- Backbone of a robot hand: it locates all palm drives and carries the fingers' load to the wrist.
- Datum: wrist axis z from the mounting face, x to the thumb, y to the back.
- Neck posts end at y −10: M3 threads at x ±22.8, z 30 and 37. The neck's deck is at z 25.5; just above it a circuit board, x ±18, and leads up to z 36 pass through the plate.
- Finger pivots along y, in 8 mm bushes: (−28.5, 136), (−9.5, 140), (9.5, 145), (28.5, 140) in x, z. A 2.1 mm pin at (4.5, 149.4) keeps the middle finger from spreading.
- Rear bridge on the plane y 0: M2 screws at x ±36.9, z 111.5 and 122; dowels at z 107.5.
- Thumb housing on the plane y −4: M2 screws at (32.7, 110.8), (30, 75.5), (−9.5, 84). A motor passes through, right of x 13, and turns about (17.3, 94) within a radius of 15 mm. The thumb's leads turn with it, 10.5 mm from that axis and right of x 11. The turntable's 3 mm stop pin is at (5.5, 91.9).
- Spread drives: 3 mm pegs at (20.5, 130), (32.5, 130), (−4, 128.4), (1.2, 139.2), (−22, 125), (−17.7, 136.2). M2 countersunk screws from behind at (19.8, 137.6), (33.9, 135.6), (−11.2, 131.1), (−3.2, 142.9), (−29.4, 127), (−22.5, 139.5).
- Circuit boards: M2 at x ±19, z 43.5 and 64.5.
- Load: 12 N backward on each of four fingertips, near z 233.
- Covers bear on the plate's sides, at x ±28.5 up to z 62 and at x ±39 from z 113: M2 screws at y −2, z 60, 117.5 and 126.5.
- Room: x ±39. 400 a year.

Every drive must sit true to its neighbours, so one plate carries them all, and every locating bore is cut from the front in one setting. It is milled 7075-T6, 4 mm thick between y −4 and 0.

The fingertips bend it toward the wrist. At z 55 the moment is 48 N × 178 mm = 8.5 N m. The plate is 27 mm wide there beside its window, and alone it would bear about 120 MPa. Two ribs, 3 mm wide and 6 mm deep, bring that to about 60 MPa. They widen into feet that reach the posts at y −10. The weakest section is now just above the ribs, at about 90 MPa.

Windows between the drives take out weight. An opening behind the thumb lets its motor turn, and a pressed pin beside that opening stops the thumb's turntable. No end mill can cut a sharp inner corner, so the opening's two corners and the notches between the bosses on the top edge are rounded 2 mm, for a 4 mm cutter. The opening's rounding stays 15.1 mm from the turntable's axis, outside the 15 mm in which the motor turns. The shoulders run straight from the plate's sides to the outer bosses, so they have no inner corner. The side edges are flat and tapped M2 for the hand's covers.

The model, in CadQuery:

```python
"""Frame."""

import math
import cadquery as cq

TAP_DRILL = {1.6: 1.25, 2: 1.6, 2.5: 2.05, 3: 2.5}
PITCH = {1.6: 0.35, 2: 0.4, 2.5: 0.45, 3: 0.5, 8: 0.5, 10: 1}
CLEAR = {1.6: 1.7, 2: 2.2, 2.5: 2.7, 3: 3.4}
THREAD_L = 4.8  # of blind M2 holes
SINK_D = 4.6
PIN_SEAT = 2.08
SHAFT_GRIP = 0.02  # of pressed shafts, and pins from 3 mm
DECK_Z = 25.5
POST_TOP = 42
POST_Y = (-18, -10)
POST_SCREWS = [(x, z) for x in (-22.8, 22.8) for z in (30, 37)]
WRIST_D = 64
CUFF_Z = (22, 60)
WRIST_WALL = 2.8
SIDE_SCREW_Z = (117.5, 126.5)
WRIST_SCREW_Z = CUFF_Z[1]  # of the covers' lowest screws
FRAME_T, FRAME_HALF, FRAME_LUG_R = 4, 39, 2.7
FRAME_RIB_X, FRAME_RIB_TOP = (24, 27), 70
ARCH_HALF, ARCH_TOP = 19, 39.5
CUTTER_R = 2  # of the tightest inner corners in the plate's outline and the thumb's opening
FRAME_WINDOWS = [
    [(-15, 44), (15, 44), (15, 71), (-10, 76), (-15, 66)],
    [(-27, 89), (-22, 78), (-14, 82), (-14, 89), (-7, 89), (-7, 106), (-2, 112), (-2, 121), (-29, 118), (-29, 100)],
    [(4, 115), (29, 115), (29, 125.5), (4, 125.5)],
]
BRIDGE_FOOT_X = 36.9
BRIDGE_SCREWS = [(side * BRIDGE_FOOT_X, z) for side in (-1, 1) for z in (111.5, 122)]  # the fingers pry the bridge about its heels
BRIDGE_DOWELS = [(side * BRIDGE_FOOT_X, 107.5) for side in (-1, 1)]
BUSH_D = 8
DRIVER_BOARD_SCREWS = [(x, z) for x in (-19, 19) for z in (43.5, 64.5)]
MODULE = 0.5
WORM_PITCH_D = 6
SECTOR_TEETH = 28
FINGERS = {
    "middle": (9.5, 162, 0, None, 67, None),
    "index": (28.5, 157, 1.5, (0, 12), 65, 90),
    "ring": (-9.5, 157, -1.5, (-12, 0), 68, 26),
    "little": (-28.5, 153, -3.5, (-15, 0), 64, 21),
}
TRUNNION_Z = -17
LOCK_PIN = (-5, -12.6)
BLOCK_SCREWS = [(2.4, -8.7), (4.4, 5.4)]
BLOCK_PEGS = (-8, 4)
PEG_D = 3
TABLE_AT = (17.3, 94)
STOP_R, STOP_ANGLE, STOP_PIN = 12, 190, (3, 10)  # the turntable's stop pin in the frame
THUMB_HOUSING_SCREWS = [(32.7, 110.8), (30, 75.5), (-9.5, 84)]
THROUGH = 20


def heading(angle):
    """The unit vector at an angle in radians, as a complex number."""
    return complex(math.cos(angle), math.sin(angle))


def phase(p):
    """The angle of a complex number in radians."""
    return math.atan2(p.imag, p.real)


def turn(point, angle):
    """A point of a sketch, turned about the sketch's origin."""
    p = complex(*point) * heading(math.radians(angle))
    return (p.real, p.imag)


def trace(runs):
    """A closed wire in (x, z) of straight runs, joined by tangent arcs."""
    path = cq.Workplane("XZ").moveTo(runs[0][0].real, runs[0][0].imag)
    for (start, end), (onward, _) in zip(runs, runs[1:] + runs[:1]):
        if abs(end - start) > 1e-6:
            path = path.lineTo(end.real, end.imag)
        if abs(onward - end) > 1e-6:
            path = path.tangentArcPoint((onward.real, onward.imag), relative=False)
    return path.close()


def outline(*corners):
    """A polygon; a third number rounds that corner."""
    points = [complex(*c[:2]) for c in corners]
    trims = []
    for corner, before, at, after in zip(corners, points[-1:] + points[:-1], points, points[1:] + points[:1]):
        radius = corner[2] if len(corner) == 3 else 0
        bend = abs(phase((after - at) / (at - before)))
        trims.append(radius * math.tan(bend / 2))
    runs = []
    for a, b, trim_a, trim_b in zip(points, points[1:] + points[:1], trims, trims[1:] + trims[:1]):
        way = (b - a) / abs(b - a)
        runs.append((a + trim_a * way, b - trim_b * way))
    return trace(runs)


def belt(*wheels):
    """The outline of a belt led anticlockwise round circles (u, v, radius); a negative radius is a hollow."""
    runs = []
    for (u0, v0, r0), (u1, v1, r1) in zip(wheels, wheels[1:] + wheels[:1]):
        a, b = complex(u0, v0), complex(u1, v1)
        out = heading(phase(b - a) - math.acos((r0 - r1) / abs(b - a)))
        runs.append((a + r0 * out, b + r1 * out))
    return trace(runs)


def drill(centres, diameter):
    """Round cutters through the plate."""
    return cq.Workplane("XZ").pushPoints(list(centres)).circle(diameter / 2).extrude(THROUGH, both=True)


WRIST_LAND = WRIST_D / 2 - WRIST_WALL - 0.7
TRUNNIONS = {name: (x, z + TRUNNION_Z) for name, (x, z, *_) in FINGERS.items()}
SPREADING = [name for name, finger in FINGERS.items() if finger[3]]
STOP_PIN_AT = tuple(a + b for a, b in zip(TABLE_AT, turn((STOP_R, 0), STOP_ANGLE)))
LOCK_PIN_AT = (FINGERS["middle"][0] + LOCK_PIN[0], FINGERS["middle"][1] + LOCK_PIN[1])
SECTOR_CENTRES = MODULE * SECTOR_TEETH / 2 + WORM_PITCH_D / 2


def spread_mesh(name, y, z):
    """The place on the frame of a point of a mesh, which has its worm on +y and its motor toward -z."""
    return tuple(a + b for a, b in zip(TRUNNIONS[name], turn((y, z), -FINGERS[name][5])))


BLOCK_SCREW_PLACES = [spread_mesh(name, y, z) for name in SPREADING for y, z in BLOCK_SCREWS]
BLOCK_PEG_PLACES = [spread_mesh(name, SECTOR_CENTRES, z) for name in SPREADING for z in BLOCK_PEGS]


def crest():
    """The upper edge, led round lugs, trunnions and lock pin; the hollows between them let the cutter in."""
    lugs = BLOCK_SCREW_PLACES
    return belt(
        (-FRAME_HALF, 129, 0), (FRAME_HALF, 129, 0), (*lugs[1], FRAME_LUG_R),
        (*TRUNNIONS["index"], 5.8), (17.2, 147, -CUTTER_R),
        (*TRUNNIONS["middle"], 5.8), (7.6, 152.7, -CUTTER_R),
        (*LOCK_PIN_AT, 2.3), (-0.9, 147.4, -CUTTER_R),
        (*lugs[3], FRAME_LUG_R), (-5.8, 147, -CUTTER_R),
        (*TRUNNIONS["ring"], 5.8), (-16, 144.8, -CUTTER_R),
        (*TRUNNIONS["little"], 5.8),
    )  # fmt: skip


def thumb_opening():
    """A round about the turntable's axis, cut off beside the stop pin, which lies on +x."""
    return (
        cq.Sketch()
        .circle(16.2)
        .push([(STOP_R - 4 + 20, 0)])
        .rect(40, 40, mode="s")
        .reset()
        .vertices()
        .fillet(CUTTER_R)
        .reset()
    )


right = [(WRIST_LAND, DECK_Z), (WRIST_LAND, 67, 8), (FRAME_HALF, 80, 8), (FRAME_HALF, 129)]
left = [(-FRAME_HALF, 129), (-FRAME_HALF, 101, 8), (-33, 80, 8), (-WRIST_LAND, 68, 8), (-WRIST_LAND, DECK_Z)]
inner, outer = FRAME_RIB_X
# ribs bring the bending of the palm down to the neck's posts
rib = outline(
    (ARCH_HALF, DECK_Z), (outer, DECK_Z), (outer, FRAME_RIB_TOP, 1.4),
    (inner, FRAME_RIB_TOP, 1.4), (inner, POST_TOP - 1, 3.5), (ARCH_HALF, POST_TOP - 1),
).extrude(-POST_Y[1])  # fmt: skip

frame = outline(*right, *left).extrude(FRAME_T)
frame = frame.union(rib).union(rib.mirror("YZ"))
frame = frame.union(crest().extrude(FRAME_T))

arch = outline((-ARCH_HALF, 0), (ARCH_HALF, 0), (ARCH_HALF, ARCH_TOP, 5), (-ARCH_HALF, ARCH_TOP, 5))
frame = frame.cut(arch.extrude(THROUGH, both=True))
# the swing motor and the thumb's leads turn in here
frame = frame.cut(
    cq.Workplane("XZ")
    .transformed(offset=(*TABLE_AT, 0), rotate=(0, 0, STOP_ANGLE))
    .placeSketch(thumb_opening())
    .extrude(THROUGH, both=True)
)
frame = frame.cut(drill([STOP_PIN_AT], STOP_PIN[0] - SHAFT_GRIP))
for window in FRAME_WINDOWS:
    frame = frame.cut(outline(*[(x, z, 3.5) for x, z in window]).extrude(THROUGH, both=True))

frame = (
    frame.cut(drill(TRUNNIONS.values(), BUSH_D))
    .cut(drill([LOCK_PIN_AT, *BRIDGE_DOWELS], PIN_SEAT))
    .cut(drill(BLOCK_PEG_PLACES, PEG_D))
    .cut(drill(POST_SCREWS, CLEAR[3]))
    .cut(drill(THUMB_HOUSING_SCREWS, CLEAR[2]))
    .cut(drill(BRIDGE_SCREWS + DRIVER_BOARD_SCREWS, 2))
)
frame = (
    frame.copyWorkplane(cq.Workplane("ZX"))
    .pushPoints([(z, x) for x, z in BLOCK_SCREW_PLACES])
    .cskHole(CLEAR[2], SINK_D, 90)
)

# Tapped holes, drilled three pitches deeper than their thread.
for x, heights in ((FRAME_HALF, SIDE_SCREW_Z), (WRIST_LAND, (WRIST_SCREW_Z,))):
    for side in (-1, 1):
        for diameter, depth in ((2, THREAD_L), (TAP_DRILL[2], THREAD_L + 3 * PITCH[2])):
            frame = frame.cut(
                cq.Workplane("YZ", origin=(side * x, 0, 0))
                .pushPoints([(-FRAME_T / 2, z) for z in heights])
                .circle(diameter / 2)
                .extrude(-side * depth)
            )

result = frame
```
